A display case holds an acrylic plaque, 360 x 240 x 3 mm and about 0.3 kg, that visitors read from above. This part props it up.

Requirements:
- The plaque's front edge lies on the floor, and its underside slopes up from there at 16 degrees.
- The prop stands loose on a flat acrylic floor, so that staff can move plaque and prop together. It must not tip under the plaque's weight.
- Seen from above, it should stay hidden under the plaque.
- It needs a broad face for the plaque to be fixed to.
- Indoor use under a cover, with no load but the plaque.
- Three are needed a year.

One folded strip can be foot, upright and sloping seat at once, so I make it a Z from 1.5 mm aluminium, laser-cut and bent twice. 5052-H32 takes the 1.5 mm inside radius.

Measured back from the plaque's front edge, the foot runs from 40 to 160 mm. The plaque's middle lies at 120 x cos 16° = 115 mm, over the foot, so the pair stands without fixing. The upright rises at the back of the foot. From its top the seat continues at 16 degrees to 215 mm, which gives a flat face about 56 mm deep for the bond.

The plaque's back edge is at 231 mm, so the seat ends 16 mm short of it. At 300 mm wide, the rest also stays 30 mm inside the plaque on each side. Its corners are rounded to 5 mm for the hands that move it.

CAD program (CadQuery, mm):

```python
"""Plaque rest. A Z of sheet: a foot, an upright, and a sloping flange for the plaque, whose front edge is the origin."""

import math
import cadquery as cq
from cadquery.selectors import NearestToPointSelector

PLAQUE_TILT = 16
REST_W, REST_T, REST_R, REST_CORNER = 300, 1.5, 1.5, 5
REST_TOE, REST_UPRIGHT, REST_END = 40, 160, 215  # behind the plaque's front edge

tilt = math.radians(PLAQUE_TILT)
back, front = REST_UPRIGHT, REST_UPRIGHT - REST_T
knee_out, knee_in = (front, front * math.tan(tilt)), (back, back * math.tan(tilt) - REST_T / math.cos(tilt))
end = (REST_END, REST_END * math.tan(tilt))

rest = (
    cq.Workplane("YZ")
    .polyline([
        (REST_TOE, 0), (back, 0), knee_in,
        (end[0] + REST_T * math.sin(tilt), end[1] - REST_T * math.cos(tilt)),
        end, knee_out, (front, REST_T), (REST_TOE, REST_T),
    ])
    .close()
    .extrude(REST_W / 2, both=True)
)
for (a, b), radius in (((knee_in, (front, REST_T)), REST_R), ((knee_out, (back, 0)), REST_R + REST_T)):
    rest = rest.edges(NearestToPointSelector((0, *a)) + NearestToPointSelector((0, *b))).fillet(radius)
rest = rest.edges().filter(lambda edge: abs(edge.Length() - REST_T) < 0.001).fillet(REST_CORNER)

result = rest
```
